- Ties the lower edges of a toy robot's two side cases together, and keeps them from sliding off their posts. A child clips it in from below.
- Datum: the robot's middle, at the height of the notches' axes.
- Each case has two plates, 27.5 to 29.3 mm and 35.7 to 37.5 mm from the middle.
- Notches in every plate, 8.5 mm ahead of and behind the middle: a 3.06 mm round seat above a 2.6 mm throat that opens downward.
- Above: a gearbox 18 mm wide, its underside 2.5 mm over the datum.
- Load: the robot lifted by one case, 1.1 N sideways, plus rough handling.
- 100,000 a year.

Four notches at the corners of a rectangle suggest an X with a prong at each corner. The diagonals stop the cases sliding past each other, and two side bars join the prongs in pairs. The rods are about 2.8 mm thick, which leaves 1 mm under the gearbox.

Each prong is 3 mm thick where it crosses the inner plate, so it must squeeze by 0.4 mm to pass the 2.6 mm throat. A slit 0.8 mm wide and 10.5 mm long leaves room for that, but as drawn it is too short. It is closed at both ends, so each half of the prong is a beam fixed at both ends, and the plate's edge pushes it in by 0.2 mm, 3.5 mm from one end and 7 mm from the other. Its outermost fibre lies 0.64 mm from its neutral axis, so it strains by 3 × 10.5 × 0.64 × 0.2 / (3.5² × 7) = 4.7%, and ABS yields at 2 to 3%. Before the brace is made, the side bars must move from 24 to 20 mm from the middle, the slits must grow inward with them to 14.5 mm, and the prongs must be thinned to 2.8 mm at the inner plate. The strain is then about 1%. The tip is 2.5 mm and slips into the outer plate freely.

Two 3.8 mm collars on each prong stand between the plates, 0.2 mm from each. They are wider than the seats, so the case can't move in or out.

The brace is moulded in ABS, parted through the rods' axes. The slits run along the draw, so there are no slides.

The part in FreeCAD (millimetres):

```python
"""Cross brace."""

import math

import FreeCAD as App
import Part
from FreeCAD import Vector

PLAY = 0.2  # between each collar and its plate
CASE_X = 32.5
PLATE_IN = 3.2
PLATE_OUT = 5
NOTCH_AT = (8.5, -13.5)
BRACE_D, BRACE_BAR_X, BRACE_COLLAR_D = 3, 24, 3.8
BRACE_TIP_D, BRACE_SLIT_W, BRACE_SLIT_L = 2.5, 0.8, 10.5


def make_prong(way, end, collars, lead=0.5):
    """A round prong along x, with its collars and a lead-in at each end."""
    y = NOTCH_AT[0]
    radius, collar, tip = BRACE_D / 2, BRACE_COLLAR_D / 2, BRACE_TIP_D / 2
    first, last = BRACE_BAR_X - 1.8, CASE_X + PLATE_OUT
    profile = [
        (first, 0),
        (first, collar - lead),
        (first + lead, collar),
        (BRACE_BAR_X + 1.2, collar),
        (BRACE_BAR_X + 1.2, radius),
        (collars[0], radius),
        (collars[0], collar),
        (collars[0] + 1, collar),
        (collars[0] + 1, radius),
        (collars[1], radius),
        (collars[1], collar),
        (collars[1] + 1, collar),
        (collars[1] + 1, tip),
        (last - lead, tip),
        (last, tip - lead),
        (last, 0),
    ]
    points = [Vector(way * x, end * (y + r), 0) for x, r in profile]
    face = Part.Face(Part.makePolygon(points + points[:1]))
    return face.revolve(Vector(0, end * y, 0), Vector(1, 0, 0), 360)


def make_slit(x, y):
    """A slot with round ends, centred on x and y, through the whole height."""
    r = BRACE_SLIT_W / 2
    half = BRACE_SLIT_L / 2
    z = -BRACE_COLLAR_D
    a = Vector(x - half + r, y - r, z)
    b = Vector(x + half - r, y - r, z)
    c = Vector(x + half - r, y + r, z)
    d = Vector(x - half + r, y + r, z)
    wire = Part.Wire([
        Part.LineSegment(a, b).toShape(),
        Part.Arc(b, Vector(x + half, y, z), c).toShape(),
        Part.LineSegment(c, d).toShape(),
        Part.Arc(d, Vector(x - half, y, z), a).toShape(),
    ])
    return Part.Face(wire).extrude(Vector(0, 0, 2 * BRACE_COLLAR_D))


def make_cross_brace():
    """Lies in z = 0. Each prong is slit, so that it springs through the notch of a case's inner plate;
    its collars stand between the two plates, and keep the case on the deck's posts."""
    y = NOTCH_AT[0]
    diagonal = math.hypot(BRACE_BAR_X, y)
    collars = (CASE_X - PLATE_IN + PLAY, CASE_X + PLATE_IN - PLAY - 1)
    bars, prongs, slits = [], [], []
    for way in (-1, 1):
        bars.append(Part.makeCylinder(BRACE_D / 2 - 0.1 + way * 0.02, 2 * diagonal,
                                      Vector(-BRACE_BAR_X, -way * y, 0), Vector(BRACE_BAR_X, way * y, 0)))
        bars.append(Part.makeCylinder(BRACE_D / 2 - 0.2, 2 * y,
                                      Vector(way * BRACE_BAR_X, -y, 0), Vector(0, 1, 0)))
        for end in (-1, 1):
            prongs.append(make_prong(way, end, collars))
            slits.append(make_slit(way * (BRACE_BAR_X + BRACE_SLIT_L / 2), end * y))
    brace = bars[0].multiFuse(bars[1:]).removeSplitter()
    brace = brace.multiFuse(prongs).removeSplitter()
    return brace.cut(slits).removeSplitter()


result = make_cross_brace()
Part.show(result)
```
